A 20 × 32 × 7 ball bearing locates the motor shaft in a robot's wrist joint, and its outer ring must be clamped in the bearing plate so that the shaft can't creep lengthwise. The plate's seat is the datum: the outer ring stands level with it or up to 0.05 mm proud, and three M2.5 threads are evenly spaced on a Ø39 circle, inside a recess of Ø36.5 with a Ø8 pocket round each thread. The bearing's inner ring, Ø23.8, and the shaft turn at up to 3030 rpm and must not be touched. The motor's winding begins 5.5 mm from the datum. Gear thrust and a preload spring push with about 110 N in all; 6,000 a year are needed.

The clamp has to press on the outer ring only, and fit in front of a live winding. A flat ring does both. It is laser cut from 1.5 mm stainless 304 and tumbled, with no bends and no machining.

Its Ø28 hole lets it cover the outer 2 mm of the bearing and stay 2.1 mm clear of the inner ring. Outside it is Ø36, with a Ø7.5 lobe round each Ø2.9 screw hole, so it drops into the recess with 0.25 mm to spare.

The sheet is thin enough to bend over a bearing that stands 0.05 mm proud, so the screws clamp the bearing and not just the plate. Over one that stands level it would lie flat and press on it with nothing, so before these are made the plate's designer must agree to bore the seat 0.04 ± 0.01 mm shallower than the outer ring is wide, which leaves the ring 0.03 to 0.05 mm proud. One depth won't do that for all, since such a ring may be up to 0.12 mm narrower than its nominal 7 mm: each seat is bored to the measured width of its own bearing, and the two stay together. The brief's 0 to 0.05 mm takes that measuring too; only the depth has to be held closer. For such a seat the retainer can stay flat, and it is strong enough: 37 N at each screw, on a 4.5 mm lever and a lobe 7.5 mm wide less its 2.9 mm hole, gives about 97 MPa. The bend asks more of it: 0.05 mm over that lever would take some 1100 MPa if the lobe alone gave, so it may keep a slight set. That does no harm, since a lobe at 304's yield point of about 210 MPa still presses with 80 N. Sheet and 2.5 mm screw heads take 4 mm, which leaves 1.5 mm to the winding.

The model, in build123d:

```python
"""Small bearing retainer."""

import math
from collections import namedtuple
from functools import cache
from build123d import *

RATIO, EFFICIENCY = 101, 0.75  # 200 teeth in 202, flexspline fixed
PRESS = 0.02
SLIP = 0.04
CLEARANCE = {2: 2.4, 2.5: 2.9, 3: 3.4, 4: 4.5, 5: 5.5, 6: 6.6}
Screws = namedtuple("Screws", "count circle d length")
Bearing = namedtuple("Bearing", "bore outside width land")
Seal = namedtuple("Seal", "bore outside width")
ORing = namedtuple("ORing", "bore cord")
Face = namedtuple("Face", "screws pilot ring dowel twist")  # a bolted face between two modules; ring: its thickness; twist: degrees along a keyhole
Plug = namedtuple("Plug", "ways pitch depth height")
Circlip = namedtuple("Circlip", "thick groove width")  # DIN 471
DiscSpring = namedtuple("DiscSpring", "outside bore thick free fitted")  # DIN 2093, series C
SMALL_FACE = Face(Screws(12, 75, 3, 10), pilot=67, ring=6, dowel=3, twist=10)
SPLINE_PILOT = 1.5
BEARING_SHOULDER = 2
AIR_GAP = 0.5
PLATE_SPIGOT = 2
PLATE_TOP = 11
PLATE_LIP = 1.5
PRELOAD_ROOM = 1
RETAINER = 1.5
RETAINER_LOBE = 7.5
RETAINER_OUT = 3.5
BOARD_ROOM = 2  # between the board's edge and the housing's wall
CROWN = 55
SET_SCREW = 4
PIN_NECK_D = 2.5


class Size:
    """One size of joint. Its z runs from the output face to the cap, its x toward the side port."""

    def __init__(self, name, **sizes):
        self.name = name
        self.__dict__.update(sizes)
        self.crown = self.sleeve_top + CROWN
        self.gear_r = self.radius - self.wall
        self.race_bottom = self.boss + self.spline_width
        self.brim_bottom = self.race_bottom + self.race_width
        self.seat = self.brim_bottom + self.brim
        self.floor = self.seat + self.bulkhead
        self.flange_top = self.boss + SPLINE_PILOT
        self.wave_bottom = self.flange_top + 0.5 + self.clip.thick
        self.wave_top = self.wave_bottom + self.wave_width
        self.stack_top = self.sleeve_top - PLATE_SPIGOT - 1 - self.end_turn
        self.stack_bottom = self.stack_top - self.stack
        self.front_bearing = self.stack_bottom - AIR_GAP - self.bearing.width
        self.spring_floor = self.front_bearing - PRELOAD_ROOM
        self.retainer_top = PLATE_TOP - PLATE_LIP - self.bearing.width
        self.rear_bearing = self.sleeve_top + self.retainer_top
        self.retainer_screws = Screws(3, self.bearing.outside + 2 * RETAINER_OUT, 2.5, 6)
        self.sleeve_r = self.stator_d / 2 + self.sleeve_wall
        self.winding_r = self.stator_d / 2 - 2.5
        self.disc_r = self.pin_r - 8
        self.brake_d = int(self.brake_spring.bore)  # the seat that guides the disc springs, with the play of DIN 2093
        self.brake_r = (self.brake_d - SLIP / 2) / 2
        self.hub_r = self.shaft_d / 2 + SET_SCREW
        self.star_r = self.pin_r - PIN_NECK_D / 2 - 0.5
        self.heat_boss = (self.star_r + 1.25, self.plug_r - 2.5)
        self.tube_d = self.tip_bearing.bore
        self.tip_seat = self.tip_bearing.outside - self.tip_press
        self.board_r = self.gear_r - BOARD_ROOM
        self.rated = int(self.motor_nm * RATIO * EFFICIENCY)  # the gear bears 281, 140 or 64 Nm on average
        self.post_angles = [(k + 0.5) * 360 / self.posts for k in range(self.posts)]
        self.power_plug, self.motor_plug = (Plug(ways, self.plug_pitch, 7, 14) for ways in (2, 3))
        self.tube_plug = self.power_plug._replace(pitch=self.tube_pitch)


ANGLES = dict(motor=35, tube_power=92, optical=140, solenoid=215, absolute=255, tube_bus=279, port_bus=315, port_power=332)  # on the board
TIE_ANGLES = (92, 293)  # of the power pair and the bus pair on the cover plate, clear of the encoder heads
SMALL = Size(
    "Small", radius=45, axis=61.7, port=54, edge_far=10, edge_mid=23, edge_near=49.5, cap_round=10, posts=3, post_r=36, recess_d=6.5, ridges=True,
    wall=3, web=42, output_face=SMALL_FACE, port_face=SMALL_FACE, sleeve_top=74, sleeve_wall=3.5, bulkhead=5,
    gear=20, pitch_d=50, boss=8.5, spline_d=66, spline_width=10.5, race_d=68.5, race_width=14.5, brim=3, wave_width=9,
    inner_screws=Screws(16, 60, 3, 30), outer_screws=Screws(12, 77, 3, 12), key=3, key_length=6,  # the gear's rim is made to order, 6 under the catalogue's
    spline_ring=ORing(53.5, 0.8), brim_ring=ORing(70.5, 0.8), motor_seal=Seal(18, 24, 3), output_seal=Seal(17, 25, 4),
    clip=Circlip(1, 16.2, 2.3), washer_d=24, brake_spring=DiscSpring(35.5, 18.3, 0.9, 2.05, 1.85),  # slips at 1 Nm
    stator_d=60, stator_bore=36, stack=16, end_turn=6, rotor_seat=23, shaft_d=17, shaft_bore=12, pin_r=24, pad=(4, 20),
    bearing=Bearing(20, 32, 7, 23.8), bearing_name="6804", preload_free=1.6, tip_bearing=Bearing(10, 15, 4, 12.2), tip_name="F6700", tip_press=PRESS / 2,
    plug_r=32, plug_pitch=3.96, tube_pitch=3.96, lane=37.5, power_wire=1.8, tube_wire=1.8, motor_wire=1.6, angles=ANGLES, tie_angles=TIE_ANGLES,
    peak=56, speed=180, motor_nm=0.55, amps=6)


def polar(radius, degrees):
    return radius * math.cos(math.radians(degrees)), radius * math.sin(math.radians(degrees))


def retainer_screws_of(s):
    """Evenly spaced on their circle, and turned to meet the plate's threads."""
    return [polar(s.retainer_screws.circle / 2, s.angles["solenoid"] + (k + 0.5) * 360 / s.retainer_screws.count) for k in range(s.retainer_screws.count)]


def retainer_outline(s):
    with BuildSketch() as outline:
        Circle(s.bearing.outside / 2 + BEARING_SHOULDER)
        with Locations(*retainer_screws_of(s)):
            Circle(RETAINER_LOBE / 2)
            Circle(CLEARANCE[s.retainer_screws.d] / 2, mode=Mode.SUBTRACT)
        Circle(s.bearing.outside / 2 - BEARING_SHOULDER, mode=Mode.SUBTRACT)
    return outline.sketch


@cache
def bearing_retainer(s):
    """Clamps the bearing's outer ring in its plate, whose seat must leave that ring 0.03 to 0.05 proud. The face at z = 1.5 lies on the plate's seat; the screw heads stand on the face at z = 0, toward the winding."""
    with BuildPart() as part:
        extrude(retainer_outline(s), amount=RETAINER)
    return part.part


result = bearing_retainer(SMALL)
```
